The front of a hot-swap drive carrier houses the lever that plugs the drive in and the button that locks it.

Datum: the carrier's middle; depths are forward from the steel tray's front wall.
- Pass an opening of 16.1 × 75.4 mm. Contact springs 0.2 mm thick lie against the tray wall and run forward 7.5 mm to each side.
- Screws of 2.2 mm come through the tray at heights 0 and 13.
- Lever: 2 mm pin at height 33, depth 14.6; 14.4 mm wide, from height -20.2 to 36.7, with its back at depth 17 when shut. Parts up to 11.2 mm wide reach behind it, the catch to depth 2.9. Its hook and horns stand out through the top, up to height 40.1. It must stop at 55° open.
- Button: 2 mm pin at height -32.8, depth 14.8; face 10.2 mm wide, heights -31.4 to -23.2; behind the face it reaches up to height -17.5, where it holds the catch; its spring bears on the tray.
- Pin load: 34 N.
- Let air and a status light (height -9.4) through.
- UL 94 V-0; 40,000 a year.

Lever and button need room from opposite sides, so I make a box with two pockets. The upper one opens to the front for the lever; the lower one opens to the rear, and the button goes in from there and shows through a window of 10.8 × 9.6 mm.

The box is 14.4 × 73.4 mm, which leaves 1 mm above and below in the opening and clears the contact springs at rest. It is moulded in PC-ABS V-0 with 0.6° of draft.

The shut lever lies on the edges of the side walls. Above its pin these edges slope back at 55°, and the open lever comes to rest on them.

The pins press into 1.95 mm holes. The walls are about 1.25 mm thick at the lever's pin, so 34 N gives 34 / (2 × 2 × 1.25) = 7 MPa of bearing pressure, which the plastic stands.

The rear wall, 1.4 mm thick, has two screw bosses and four windows of 9.6 × 4.4 mm. Three pass air and the fourth the status light.

The model, in CadQuery:

```python
"""Carrier frame. y runs backward, with the tray's front wall at y = 18; z is the height from the carrier's middle."""

from math import radians, tan
import cadquery as cq

DRAFT = 0.6
CARRIER_W = 14.4
CARRIER_H = 73.4
FACE_Y = -1
SEAT_Y = 1
TRAY_Y = 18
FINGER_T = 0.2
HANDLE_PIN = (3.4, 33)
HANDLE_SWING = 55
HANDLE_END = -20.2
RING_Z = -9.4
BUTTON_PIN = (3.2, -32.8)
BUTTON_W = 10.2
BUTTON_Z = (-31.4, -23.2)
PIN_FIT = 1.95
FRAME_SCREWS, CARRIER_VENTS = [(0, 0), (0, 13)], (6.5, 19.5, 27)


def forward(y, z=0):
    return cq.Workplane("XZ", origin=(0, y, z))  # local axes X, Z; extrudes towards -Y


def backward(y, z=0):
    return cq.Workplane("ZX", origin=(0, y, z))  # local axes Z, X; extrudes towards +Y


FRAME_END = TRAY_Y - FINGER_T

top, inside, floor, split = CARRIER_H / 2, CARRIER_W - 2.8, FRAME_END - 1.4, HANDLE_END - 0.4
ramp = HANDLE_PIN[1] + (HANDLE_PIN[0] - SEAT_Y) * tan(radians(HANDLE_SWING / 2))  # the open handle lies on the slope from here

# drafted body with a chamfered back edge
frame = forward(FRAME_END - 0.6).rect(CARRIER_W, CARRIER_H).extrude(FRAME_END - 0.6 - FACE_Y, taper=DRAFT)
frame = frame.union(backward(FRAME_END - 0.6).rect(CARRIER_H, CARRIER_W).extrude(0.6, taper=45))

# handle seat and slope
seat = (
    cq.Workplane("YZ", origin=(-8, 0, 0))
    .polyline([
        (FACE_Y, split + 0.1),
        (SEAT_Y, split + 0.1),
        (SEAT_Y, ramp),
        (SEAT_Y + 4 * tan(radians(HANDLE_SWING)), ramp + 4),
        (FACE_Y, ramp + 4),
    ])
    .close()
    .extrude(16)
    .edges(cq.selectors.NearestToPointSelector((0, SEAT_Y, ramp)))
    .fillet(2.6)
)
frame = frame.cut(seat)

# front and back pockets, and the button's way in through the rear wall above the back one
frame = frame.cut(
    backward(FACE_Y, (split + top + 2) / 2)
    .rect(top + 2 - split, inside + 0.1)
    .extrude(floor - FACE_Y, taper=DRAFT)
)
frame = frame.cut(
    forward(FRAME_END, (1.3 - top + split + 0.3) / 2)
    .rect(inside + 0.1, split + 0.3 - (1.3 - top))
    .extrude(FRAME_END - SEAT_Y + 0.4, taper=DRAFT)
)
frame = frame.cut(
    backward(floor, (split - 15.5) / 2)
    .rect(-15.5 - split, inside + 0.1)
    .extrude(FRAME_END - floor)
)

# button window
frame = frame.cut(
    backward(FACE_Y, sum(BUTTON_Z) / 2 + 0.1)
    .rect(9.6, BUTTON_W + 0.6)
    .extrude(2)
    .edges("|Y")
    .fillet(0.4)
)

# screw bosses
frame = frame.union(forward(floor).pushPoints(FRAME_SCREWS).circle(4.6 / 2).extrude(5, taper=DRAFT))
frame = frame.cut(forward(FRAME_END).pushPoints(FRAME_SCREWS).circle(1.75 / 2).extrude(7))

# vents
frame = frame.cut(
    forward(FRAME_END)
    .pushPoints([(0, z) for z in (*CARRIER_VENTS, RING_Z)])
    .rect(9.6, 4.4)
    .extrude(1.4)
    .edges("|Y")
    .fillet(0.4)
)

# pin holes
frame = frame.cut(
    cq.Workplane("YZ", origin=(-8, 0, 0))
    .pushPoints([HANDLE_PIN, BUTTON_PIN])
    .circle(PIN_FIT / 2)
    .extrude(16)
)

result = frame
```
